The handle outside a switch's cover turns a driver plate inside it. This shaft joins the two through a bronze bush in the cover. Datum: the driver's upper face, z up; mm.

- Bush: 20 bore, from z 0 to 27.2.
- Wave spring washer on the bush: 20.5 bore, pressed to 2 by the handle above it.
- Handle: a plate 2.66 thick and 26 wide, removable, held by an M5 screw and a washer. It must not rattle.
- Driver: a plate 3.42 thick, permanently fixed. Its finger stands at right angles to the handle, on the side where the handle has its flange for stops and padlock.
- Beneath the driver, the end of a fixed axle stands at z −5.2.
- Torque: 15 N·m, from 150 N at a 100 mm arm.
- Turns 90° at each switching, greased.
- 3,000 a year.

The shaft is a 19.94 mm journal, 29.2 mm long: the bush plus the pressed washer. At each end a tenon with two flats, 10 mm apart, carries the torque. The flats at both ends are parallel, which fixes the driver's angle to the handle, but for half a turn. A handle put on the wrong way round would miss its stops and couldn't be padlocked. Once the driver is riveted on, the upper tenon's end therefore needs a punch mark on the finger's side, and the handle goes on with its flange on that side.

At the handle, 15 N·m presses the flats' ends with about 130 MPa, below the 235 MPa yield of S235. Bar of that steel is turned, the flats are milled, and the part is zinc plated.

The upper tenon is 2.36 mm high, 0.3 mm less than the handle's thickness. The screw therefore clamps the handle on the shoulders and not on the tenon's end. Its M5 thread is 15 mm deep.

The lower tenon is milled straight and 4.4 mm long, 1.0 mm more than the driver's thickness, and then riveted over the driver; the program shows it riveted. Its head is only 0.8 mm high and stays about 1 mm clear of the axle.

CAD program (CadQuery, mm):

```python
"""Hub, drawn as riveted. A tenon with two flats at each end carries the torque; the lower one is riveted over the driver."""

import cadquery as cq

G16 = 1.52
G12 = 2.66
G10 = 3.42
JOURNAL_PLAY = 0.06
ROLLED = 1  # the height of a bush's rolled rim
DEPTH = 110
COVER_TOP = DEPTH + G16
JOURNAL, FLATS, HUB_H, UPSET = 20, 10, 24, 0.8
TENON = G12 - 0.3  # the screw clamps the handle on the hub's shoulders
HUB_SCREW = 12
HANDLE_Z = COVER_TOP + G12 + HUB_H
DRIVER_Z = DEPTH - ROLLED
HUB_L, HUB_TAP = HANDLE_Z - DRIVER_Z, HUB_SCREW + 3


def tenon(over=0):
    """The hub's section between its flats, larger all round by over."""
    return (
        cq.Sketch()
        .circle((JOURNAL - JOURNAL_PLAY) / 2 + over)
        .rect(2 * JOURNAL, FLATS + 2 * over, mode="i")
    )


lower_end = cq.Workplane("XY", origin=(0, 0, -G10))

hub = (
    cq.Workplane("XY")
    .circle((JOURNAL - JOURNAL_PLAY) / 2)
    .extrude(HUB_L)
    .union(lower_end.placeSketch(tenon()).extrude(G10 + HUB_L + TENON))
    .union(lower_end.placeSketch(tenon(UPSET)).extrude(-UPSET))
    .faces(">Z")
    .workplane(origin=(0, 0, 0))
    .hole(5, HUB_TAP)  # M5
)

result = hub
```
